The front of a household floor robot rests on one small swivelling caster. This is its roller.

- It turns on a fixed, plain stainless pin of 3 mm diameter, whose axis lies 9 mm above the floor.
- The fork's cheeks leave at least 13.5 mm between them. The fork's roof is 12 mm above the pin's axis.
- Load: up to 16 N, at 0.29 m/s. The caster swivels on the spot when the robot turns, and must not scrub or mark wooden floors.
- It meets grit, hair and wet floors, and nobody will oil it.
- Quantity: 500,000 a year.

Acetal runs dry on a steel pin and takes up hardly any water, so the roller can be its own bearing, moulded in one shot.

The pin's height sets the diameter at 18 mm. I make it a barrel that falls to 15.6 mm at the ends: it touches the floor near its middle, so it scrubs little when the caster swivels. A length of 13 mm leaves 0.5 mm between the cheeks.

The bore is 3.16 mm, loose enough for some grit, and runs the full length. The pressure is 16 / (3 × 13) = 0.4 MPa at a rubbing speed of about 0.05 m/s, which is light duty for acetal.

A solid barrel would sink as it cools and lose its shape. It is therefore cored from both ends to a 2 mm web in the middle, which leaves a hub about 2 mm thick and a rim that is 1.6 mm at its ends.

CAD program (FreeCAD, mm):

```python
"""Caster roller."""

import FreeCAD as App
import Part
from FreeCAD import Vector

CASTER_R = 9
CASTER_W = 13


def section(*corners):
    """A face of (r, z) corners, to revolve about Z."""
    points = [Vector(r, 0, z) for r, z in corners]
    return Part.Face(Part.makePolygon(points + points[:1]))


CASTER_PIN_D = 3

half = CASTER_W / 2
profile = section(
    (CASTER_PIN_D / 2 + 0.08, 0),
    (CASTER_R, 0),
    (CASTER_R - 0.1, 2),
    (CASTER_R - 1.2, half),
    (CASTER_R - 2.8, half),
    (CASTER_R - 3, 1),
    (3.7, 1),
    (3.5, half),
    (CASTER_PIN_D / 2 + 0.08, half),
)
part = profile.revolve(Vector(0, 0, 0), Vector(0, 0, 1), 360)

# round the outer rim
rim = [
    e for e in part.Edges
    if isinstance(e.Curve, Part.Circle)
    and abs(e.Curve.Radius - (CASTER_R - 1.2)) < 1e-4
    and abs(e.Curve.Center.z - half) < 1e-4
]
part = part.makeFillet(0.5, rim)

result = part.fuse(part.mirror(Vector(0, 0, 0), Vector(0, 0, 1)))
Part.show(result)
```
